- Job: guide the wires of a robot arm up through the hollow drive of its first, upright axis, and keep them off the spinning parts.
- Datum: the turret's floor, with depths measured downward. The part is fixed here and turns with the turret, ±170°.
- The floor has a central hole of 28 mm. Screw heads of 7 mm stand round it on a 58 mm circle.
- From 10 mm down, a drive shaft and pulley with a 29 mm bore spin round the part at up to 3,750 rpm. The pulley's screw heads end 66.8 mm down.
- The wires form a bundle about 11 mm across when tied. Just below the part they turn aside into a coil. They slide and twist as the axis turns, and must meet no sharp edge at either end.
- Load: only the rubbing of the wires. Greased, dry room.
- 6,000 a year.

Wires will slide here for years, so I want a smooth, slippery plastic. Acetal suits, and at 6,000 a year an injection mould pays.

The tube is 27 mm across under its flange, which leaves 0.5 mm all round in the turret's hole. Where the spinning shaft begins, the gap is 1.2 mm. Its length of 68 mm carries it 1.2 mm past the pulley's screw heads, so the wires come out below them.

Outside and bore both narrow downward by 1.05°. The wall stays 2 mm, and core and cavity draw off in opposite directions. The bore is still 20.5 mm at its narrow end, ample for an 11 mm bundle.

A 46 mm flange, 3 mm thick, fits inside the ring of screw heads, whose inner edges lie on 51 mm. Three M3 screws on a 38 mm circle hold it. The mouth opens in two slopes to 26.6 mm, to ease the wires over the edge.

At the lower end the wires lean on the bore's edge where they turn aside, and a square edge would chafe them. So it is rounded by 1 mm. With the 0.4 mm bevel outside, that leaves 0.6 mm of the wall's end flat. The rounding opens downward, so the cavity's half can form it; any flash where core and cavity meet must be trimmed off.

CAD program (FreeCAD, mm):

```python
"""J1 cable tube."""

import math
import FreeCAD as App
import Part
from FreeCAD import Vector

CLEAR = {2: 2.4, 2.5: 2.9, 3: 3.4, 4: 4.5, 5: 5.5, 6: 6.6, 8: 9, 10: 11}


def polar(r, angle, at=(0, 0)):
    return at[0] + r * math.cos(math.radians(angle)), at[1] + r * math.sin(math.radians(angle))


def ring(d, n, first=0, at=(0, 0)):
    return [polar(d / 2, first + 360 * k / n, at) for k in range(n)]


def turned(*profile):
    """A solid of revolution about z through (radius, z) corners."""
    points = [Vector(r, 0, z) for r, z in profile]
    face = Part.Face(Part.makePolygon(points + points[:1]))
    return face.revolve(Vector(0, 0, 0), Vector(0, 0, 1), 360)


TUBE_SCREWS, TUBE_FLANGE = 3, 3
TUBE_ROUND = 1  # on the bore's lower edge, where the wires turn aside
d, wall, length, draft, flange, pcd, m = 27, 2, 68, 1.05, 46, 38, 3
BREAK = 0.4

r, bore, taper = d / 2, d / 2 - wall, length * math.tan(math.radians(draft))

# (radius, z) corners, each from the low end up
outside = [(r - taper - BREAK, -length), (r - taper, BREAK - length), (r, 0), (flange / 2, 0), (flange / 2 - 0.1, TUBE_FLANGE)]
inside = [(bore - taper, -length), (bore, 0), (bore + 0.5, TUBE_FLANGE - 1.2), (bore + 1.8, TUBE_FLANGE)]
part = turned(*outside, *inside[::-1])

holes = [Part.makeCylinder(CLEAR[m] / 2, TUBE_FLANGE, Vector(x, y, 0)) for x, y in ring(pcd, TUBE_SCREWS)]
part = part.cut(holes)

low_circles = [e for e in part.Edges if isinstance(e.Curve, Part.Circle) and abs(e.Curve.Center.z + length) < 1e-4]
part = part.makeFillet(TUBE_ROUND, [min(low_circles, key=lambda e: e.Curve.Radius)])

result = part
Part.show(result)
```
